The rear of a test article hangs from the middle of a transporter's cross bar, a tube 203.2 mm high and 101.6 mm wide. One plate on each side of the bar carries half the load, 33.4 kN at proof. Measured from the bar's centre, the bar offers six M12 threads at 0 and ±80 mm across and ±66 mm in height. A lower plate, 194 mm wide and 12.7 mm thick, starts at the bar's underside with its outer face flush with the bar's side, and is to be welded on. When the bar is hoisted in, a crane shackle with a 16 mm pin must find a hold above it. Two pieces this year, indoors.

This plate hands the load from the lower plate to the bar's bolts, so it lies flat on the bar's side and reaches 24 mm below it, over the lower plate, for a lap weld.

Laser-cut S355 of 12.7 mm suits it. The two plates lie side by side, so the load also bends this one: 33.4 kN × 12.7 mm = 424 N m. At the lower row of holes, where 153 mm of width remains, pull and bending come to about 120 MPa. Each bolt takes 5.6 kN.

The width matches the lower plate at 194 mm, which leaves 17 mm outside the end bolts' centres. On top, the same piece of plate runs up into a rounded lug with a 19 mm eye for the shackle, 33 mm above the bar, so no separate lug has to be welded on.

CAD program (FreeCAD, mm):

```python
"""Middle plate."""

from math import acos, atan2, cos, degrees, hypot, radians, sin
import FreeCAD as App
import Part
from FreeCAD import Vector

T1_2 = 12.7
CLEAR = {3: 3.4, 4: 4.5, 5: 5.5, 6: 6.6, 8: 9, 10: 11, 12: 13.5, 16: 17.5, 20: 22}
Z = Vector(0, 0, 1)
SIDES = (1, -1)
LUG = (86, 46, 22)
LUG_HOLE = 19
BAR = (101.6, 203.2, 6.35)
STRAP_BOLT_Z = 66
MID_BOLT_XS = (-80, 0, 80)
MID_PLATE = 194
DROP_LAP = 24


def polar(r, angle):
    return Vector(r * cos(radians(angle)), r * sin(radians(angle)), 0)


def line(start, end):
    return Part.LineSegment(start, end).toShape()


def arc(centre, r, start, end):
    """An arc about a centre, from one angle to another."""
    return Part.Arc(
        centre + polar(r, start),
        centre + polar(r, (start + end) / 2),
        centre + polar(r, end),
    ).toShape()


def holes(shape, d, points):
    """Holes right through the plate."""
    return shape.cut([Part.makeCylinder(d / 2, T1_2 + 2, Vector(x, y, -1)) for x, y in points])


MID_HOLES = [(x, s * STRAP_BOLT_Z) for x in MID_BOLT_XS for s in SIDES]

half, top = MID_PLATE / 2, BAR[1] / 2
bottom = -top - DROP_LAP
corner = 6
foot = LUG[0] / 2
eye = Vector(0, top + 33, 0)

# The lug's sides run from its feet tangent to the round about its eye
touch = degrees(atan2(-33, foot) + acos(LUG[2] / hypot(foot, 33)))

outline = Part.Wire([
    line(Vector(-half, bottom, 0), Vector(half, bottom, 0)),
    line(Vector(half, bottom, 0), Vector(half, top - corner, 0)),
    arc(Vector(half - corner, top - corner, 0), corner, 0, 90),
    line(Vector(half - corner, top, 0), Vector(foot, top, 0)),
    line(Vector(foot, top, 0), eye + polar(LUG[2], touch)),
    arc(eye, LUG[2], touch, 180 - touch),
    line(eye + polar(LUG[2], 180 - touch), Vector(-foot, top, 0)),
    line(Vector(-foot, top, 0), Vector(-half + corner, top, 0)),
    arc(Vector(-half + corner, top - corner, 0), corner, 90, 180),
    line(Vector(-half, top - corner, 0), Vector(-half, bottom, 0)),
])
plate = Part.Face(outline).extrude(Z * T1_2)
plate = holes(plate, CLEAR[12], MID_HOLES)
plate = holes(plate, LUG_HOLE, [(0, top + 33)])

result = plate
Part.show(result)
```
